At the open end of a small actuator housing, a Ø5.96 stainless steel journal needs a radial bearing that also backs a thrust ball bearing, in 200 units a year that work outdoors without regular greasing. The housing has a Ø12.2 bore in a flat face, with M3 threads 9 mm above and below the axis; the ball bearing's Ø12 race lies 3.2 mm inside the face and pushes outward with up to 270 N. The face ends 12.5 mm above the axis and 14 mm below it, and the actuator's nut, a Ø14 barrel lying across the screw, comes within 2.7 mm of the face at the axis.

One flanged piece can guide the journal, back the race and close the bore. Phosphor bronze runs against stainless steel with little grease and does not rust.

The spigot is Ø12.14, a close fit in the housing, and 3 mm long, which leaves the race 0.2 mm of end play. The flange is 2 mm thick and stays 0.7 mm clear of the nut. Together they give the 6 mm bore 5 mm of bearing length.

The flange's diameter is settled from two sides. M3 button heads of Ø5.7 on a 9 mm radius reach 11.85 mm, and the housing's face ends at 12.5; I make it Ø24. The two screws share the 270 N.

Bore, spigot and the flange's seating face are cut in one chucking, so the race sits square to the journal. The screw holes are drilled afterwards in a jig.

CAD program (build123d, mm):

```python
"""Screw bush. Carries the journal; its spigot backs the thrust bearing, its flange lies at z = 0."""

from build123d import *

LEAD_D = 6
THRUST_BORE = 12.2
BUSH_LENGTH = 3
FLANGE_D = 24
FLANGE_T = 2
FLANGE_SCREW = 9
CLEAR = {3: 3.4, 4: 4.5, 5: 5.5}
BOTTOM = (Align.CENTER, Align.CENTER, Align.MIN)


def turned(*points):
    """A round solid about z through (radius, z) points."""
    with BuildPart() as part:
        with BuildSketch(Plane.XZ):
            with BuildLine():
                Polyline(*points, close=True)
            make_face()
        revolve(axis=Axis.Z)
    return part.part


r, bore, flange = THRUST_BORE / 2 - 0.03, LEAD_D / 2, FLANGE_D / 2
with BuildPart() as part:
    add(turned((bore, -BUSH_LENGTH), (r - 0.3, -BUSH_LENGTH), (r, 0.3 - BUSH_LENGTH), (r, 0), (flange, 0), (flange, FLANGE_T), (bore, FLANGE_T)))
    with GridLocations(2 * FLANGE_SCREW, 0, 2, 1):
        Cylinder(CLEAR[3] / 2, FLANGE_T, align=BOTTOM, mode=Mode.SUBTRACT)

result = part.part
```
